- One of two coaxial pivots on which a screw drive swings between the side plates of a machine thigh.
- Datum: pivot axis and the side face of the drive's aluminium body. From that face the body is solid for 30 mm inward, from 16 mm below the axis to 14 mm above it.
- The side plate begins 24 mm outside the face and is 12 mm thick. It holds a dry composite bush: 12 mm bore, 9 mm long with its 1 mm flange, which lies on the plate's inner face.
- Load: the drive's peak of 5,650 N on two pivots, so 2,825 N across the axis, in both directions.
- Motion: from -6 to 4 degrees, at each stride.
- No grease. Four a year.

The load acts in the bush, about 27.5 mm outside the drive's body, so the root sees 78 Nm. A 20 mm shank carries that with 77,700 / 785 = 99 MPa, which suits C45 with reversing load. In aluminium the thin journal would also wear in a dry bush.

The shank is pressed 22 mm deep into the body, 0.05 mm over size. Its pressure on the body peaks at about 2,825 / 440 + 6 x 108,800 / 9,680 = 74 MPa, and 4 mm of metal remains above the hole.

A 26 mm collar seats on the body's face and bridges the gap. It is 22.8 mm long, so the bush's flange has 0.2 mm of play. The journal of 11.98 mm ends 2.2 mm short of the plate's outer face. All three diameters are turned from bar and blackened.

CAD program (build123d, mm):

```python
"""Trunnion."""

from build123d import *

LEAD_IN = 0.5  # chamfer on shaft ends, spigots and seats
HOUSING_W = 140
CHEEK_T = 12
CHEEK_IN = HOUSING_W / 2 - CHEEK_T
REDUCER_FLANGE_T = 11
OUTPUT_Z = 25
REDUCER_Z = CHEEK_IN - REDUCER_FLANGE_T
THIGH_IN = REDUCER_Z + OUTPUT_Z
THIGH_T = 12
PIVOT_D = 12
DRIVE_W = 96
TRUNNION_D, TRUNNION_IN, TRUNNION_L = 20, 22, THIGH_IN - DRIVE_W / 2 - 1.2
TRUNNION_OUT = [(TRUNNION_D + 0.05, -TRUNNION_IN, 0), (26, 0, TRUNNION_L), (PIVOT_D - 0.02, TRUNNION_L, TRUNNION_L + THIGH_T - 1)]
HIGH = (Align.CENTER, Align.CENTER, Align.MAX)


def mouths(holes, inward=0):
    """A place at the mouth of each hole, with z pointing out of it."""
    way = Vector(holes.way)
    return [Plane(Vector(p) + way * inward, z_dir=-way).location for p in holes.at]


def drill(*sets):
    for holes in sets:
        with Locations(*mouths(holes, -1)):
            past = 1 if holes.blind else 1.5
            Cylinder(holes.d / 2, holes.depth + past, align=HIGH, mode=Mode.SUBTRACT)
            if holes.blind and holes.kind == "tap":
                Cylinder(holes.core / 2, holes.depth + 1 + 2 * holes.pitch, align=HIGH, mode=Mode.SUBTRACT)
            if holes.blind and holes.kind == "ream":
                Cylinder(holes.d / 2 - 0.1, holes.depth + 1.6, align=HIGH, mode=Mode.SUBTRACT)
            if holes.head:
                Cylinder(holes.head[0] / 2, holes.head[1] + 1, align=HIGH, mode=Mode.SUBTRACT)
            if holes.sink:
                Cone(1, holes.sink / 2 + 1, holes.sink / 2, align=HIGH, mode=Mode.SUBTRACT)


def contour(steps, inside=False):
    """Radius and height along the steps of a turned piece, with a lead-in on each edge that stands out."""
    side, points = -1 if inside else 1, []
    for k, (d, z0, z1, *_) in enumerate(steps):
        for z, other, way in ((z0, k - 1, 1), (z1, k + 1, -1)):
            rise = side * (d - steps[other][0]) / 2 if 0 <= other < len(steps) else 9
            lead = LEAD_IN if rise >= 1 else 0
            points += [(d / 2 - side * lead, z), (d / 2, z + way * lead)][::way] if lead else [(d / 2, z)]
    return points


def half_section(outside, inside=()):
    """The half section of a turned piece; a bore that ends short of the piece is blind."""
    low, high = outside[0][1], outside[-1][2]
    bore = contour(inside, True)
    if not inside or inside[0][1] > low:
        bore = [(0, low)] + ([(0, inside[0][1]), (inside[0][0] / 2, inside[0][1])] + bore[2:] if inside else [(0, high)])
    with BuildSketch(Plane.XZ) as sketch:
        Polygon(*contour(outside), *bore[::-1], align=None)
    return sketch.sketch


def turned(outside, inside=(), *holes):
    with BuildPart() as piece:
        revolve(half_section(outside, inside), Axis.Z)
        drill(*holes)
    return piece.part


result = turned(TRUNNION_OUT)
```
